Here is an awkward one: a gear wheel that must turn round a fixed tower and over its top. The tower is 7.4 mm across and rises 4.9 mm from the deck, our datum for heights; it holds the wheel's pin.

- Driver: 12 hardened teeth of module 0.3, 20°, shift +0.3, on centres of 9.3 mm, full from 1.55 to 4.0 mm. We want 50:12. Moulded seats set the centres.
- The driver's own wheel lies below, with its top at 1.55 mm.
- Above 4.25 mm a 7.3 mm gear turns on the driver's axis; at 9.45 mm a large wheel passes over.
- The wheel carries a steel pinion, pushed in from above, with 12 teeth turned to 3.63 mm from 5.25 mm up to a shoulder at 7.45 mm.

All shafts float 0.3 mm. At stall the driver pushes with 10 N; free speed is 680 rpm. 20,000 a year.

The driver's teeth are low and the pinion's seat is above the tower, so the wheel becomes a hat. The toothed brim runs from 2.25 to 3.55 mm, 0.7 mm above the wheel below it, so 0.4 mm remains when that one floats up.

The crown is hollowed to 8 mm, which leaves 0.3 mm round the tower. Its wall is 0.8 mm, making 9.6 mm outside and leaving 0.85 mm to the gear beside it. The top is 2.2 mm thick, all of it seat for the pinion. The plain 3.6 mm bore is 0.03 mm smaller than the pinion's teeth, which bite in.

Ten newtons on a 1.3 mm face is 26 MPa before the form factor, so brass C360 holds. It is turned, hollowed from the back and hobbed. Steel would wear less, but is slower to hollow and cut. The 50 teeth have a shift of -0.3 to keep the centres, and are thinned by 0.07 mm for backlash.

The model, in FreeCAD:

```python
"""Second wheel, drawn with the brim's lower face on z = 0, which is 2.25 mm above the deck.

The heights from deck_z to second_wheel_z count from the foot of the case, 22.5 mm below the deck.
"""

import FreeCAD as App
import Part
from FreeCAD import Vector
from math import acos, cos, pi, radians, sin, tan

deck_z = 22.5


class Teeth:
    """Involute spur teeth; backlash is what the tooth is thinned by on its pitch circle."""

    def __init__(self, module, count, shift, backlash, pressure_angle=20):
        self.module = module
        self.count = count
        self.shift = shift
        self.backlash = backlash
        self.pressure_angle = pressure_angle

    @property
    def pitch_d(self):
        return self.module * self.count

    @property
    def tip_d(self):
        return self.module * (self.count + 2 + 2 * self.shift)

    @property
    def root_d(self):
        return self.module * (self.count - 2.5 + 2 * self.shift)


second_wheel = Teeth(0.3, 50, -0.3, 0.07)
tower_z = 27.4
end_play, grease_film = 0.3, 0.05  # each shaft floats between two mouldings, and lies on grease
face_gap = end_play + 0.4  # between gears that overlap; 0.4 is left when one floats up to the other
first_wheel_w = 1.2
second_wheel_w = 1.3
stub_lead = 0.3
edge_break = 0.1
first_z, second_z = deck_z + grease_film, tower_z + grease_film
first_wheel_z = first_z + stub_lead
second_wheel_z = first_wheel_z + first_wheel_w + face_gap
hat_d, hat_bore_d, crown_t = 9.6, 8, 2.2
hat_depth = second_z + stub_lead - second_wheel_z
# The steel pinion's teeth, turned down to a stub, grip like a knurl in this plain reamed bore.
small_seat_d = 3.6
stub_mouth = 0.15


def tooth_gaps(teeth):
    """All gaps between the teeth; a tooth is centred on +x."""
    angle = radians(teeth.pressure_angle)
    base_r, root_r, tip_r = teeth.pitch_d / 2 * cos(angle), teeth.root_d / 2, teeth.tip_d / 2 + 0.01
    thickness = teeth.module * (pi / 2 + 2 * teeth.shift * tan(angle)) - teeth.backlash

    def flank(r, side):
        roll = acos(min(base_r / r, 1))
        half_gap = pi / teeth.count - thickness / teeth.pitch_d - (tan(angle) - angle) + (tan(roll) - roll)
        return Vector(r * cos(half_gap), side * r * sin(half_gap), 0)

    start_r = max(base_r, root_r)
    middle_r = (start_r + tip_r) / 2
    outer = Vector(tip_r + teeth.module, 0, 0)
    curves = [Part.Arc(flank(root_r, 1), Vector(root_r, 0, 0), flank(root_r, -1))]
    if start_r > root_r:
        curves.append(Part.LineSegment(flank(root_r, -1), flank(start_r, -1)))
    curves += [
        Part.Arc(flank(start_r, -1), flank(middle_r, -1), flank(tip_r, -1)),
        Part.LineSegment(flank(tip_r, -1), outer),
        Part.LineSegment(outer, flank(tip_r, 1)),
        Part.Arc(flank(tip_r, 1), flank(middle_r, 1), flank(start_r, 1)),
    ]
    if start_r > root_r:
        curves.append(Part.LineSegment(flank(start_r, 1), flank(root_r, 1)))
    gap = Part.Face(Part.Wire([c.toShape() for c in curves]))
    return [gap.rotated(Vector(0, 0, 0), Vector(0, 0, 1), (i + 0.5) * 360 / teeth.count) for i in range(teeth.count)]


top_z = hat_depth + crown_t

# The brim's seam is turned into a gap, so that every tooth tip is one face.
brim = Part.makeCylinder(second_wheel.tip_d / 2, second_wheel_w)
brim = brim.rotated(Vector(0, 0, 0), Vector(0, 0, 1), 180 / second_wheel.count)
brim = brim.cut([gap.extrude(Vector(0, 0, second_wheel_w)) for gap in tooth_gaps(second_wheel)])

hat = Part.makeCylinder(hat_d / 2, top_z)
hat = hat.makeChamfer(edge_break, [e for e in hat.Edges if e.CenterOfMass.z > top_z - 0.01])

wheel = brim.fuse(hat).removeSplitter()
wheel = wheel.cut(Part.makeCylinder(hat_bore_d / 2, hat_depth))
wheel = wheel.cut(Part.makeCylinder(small_seat_d / 2, top_z))
wheel = wheel.cut(
    Part.makeCone(small_seat_d / 2, small_seat_d / 2 + stub_mouth, stub_mouth, Vector(0, 0, top_z - stub_mouth))
)

result = wheel
Part.show(result)
```
